Insulation is needed for both ends of an upright tube furnace, between its heated stack and its steel end plates.
- The stack is 609.6 mm long and stands midway between the plates, whose inner faces are 722 mm apart. Its rings are 351 mm outside.
- Each plate has a 141 mm opening. Through it a tube adapter enters: a body of 110 mm diameter that reaches the stack, and a 140 mm flange that reaches 10 mm past the plate's inner face. The adapter must lift out along the axis.
- Four 12 mm tie rods run from plate to plate, 174 mm from the axis, at 37°, 143°, 233° and 307° seen from above.
- Screw posts of the shell stand 22 mm high on each plate, round the insulation, and leave 351.4 mm across.
- One face sees up to 1,200 °C, in air. Gaskets in the stack press with an estimated 2.3 kN.
- The same part should serve top and bottom; 24 a year.

Half of what the stack leaves between the plates is (722 − 609.6) / 2 = 56.2 mm, and I fill all of it with ceramic fibre board. It must be board of class 1400, as the common class 1260 shrinks too much in steady use at 1,200 °C. Such board insulates, bears the heat and is strong enough: 2.3 kN on the ring between 141 and 351 mm is about 0.03 MPa.

At 24 a year it is faced and routed, without a mould. All cuts are made from one side, recess up.

The outside is 351 mm, so the whole ring above or below is backed. A 110.5 mm bore lets the adapter's body slide with 0.25 mm all round. On the plate's side a recess of 141 mm, 10 mm deep, takes the rest of the flange.

The tie rods are unevenly spaced, so four notches would fit in one position only, and in another with the disc turned over. Eight notches of 13 mm, 8° to either side of each diagonal, fit at every quarter turn and both ways up, so one part does for both ends.

CAD program (CadQuery, mm):

```python
"""End disc, drawn as it lies on the lower plate: z = 0 is the plate's inner face, and the recess is down."""

import math

import cadquery as cq

ZONES, ZONE = 24, 25.4
HEATED = ZONES * ZONE
SHELL_H = 722
PLATE_T = 5
BACKING_D = 351
DISC_T, DISC_BORE, DISC_RECESS = (SHELL_H - HEATED) / 2, 110.5, 141
ADAPTER_FLANGE_T = 15
ROD_R = 174
ROD_ASIDE = 8
ROD_NOTCH = 13  # keys rings, gaskets and discs to the tie rods
RAIL_HANDS = {45: 1, 135: -1, 225: -1, 315: 1}  # angles of the diagonals; the signs (1: tie rod 8 degrees before the diagonal, -1: after it) are not used here
BOTH = (-1, 1)


def rod_notches(z0, z1):
    """Four pairs of notches, so that a layer goes down the tie rods only at whole quarter turns."""
    angles = [math.radians(a + s * ROD_ASIDE) for a in RAIL_HANDS for s in BOTH]
    return (
        cq.Workplane("XY", origin=(0, 0, z0))
        .pushPoints([(ROD_R * math.cos(a), ROD_R * math.sin(a)) for a in angles])
        .circle(ROD_NOTCH / 2)
        .extrude(z1 - z0)
    )


board = (
    cq.Workplane("XY")
    .circle(BACKING_D / 2)
    .extrude(DISC_T)
    .faces("<Z")
    .workplane(origin=(0, 0, 0))
    .cboreHole(DISC_BORE, DISC_RECESS, ADAPTER_FLANGE_T - PLATE_T)
    .cut(rod_notches(0, DISC_T))
)

result = board
```
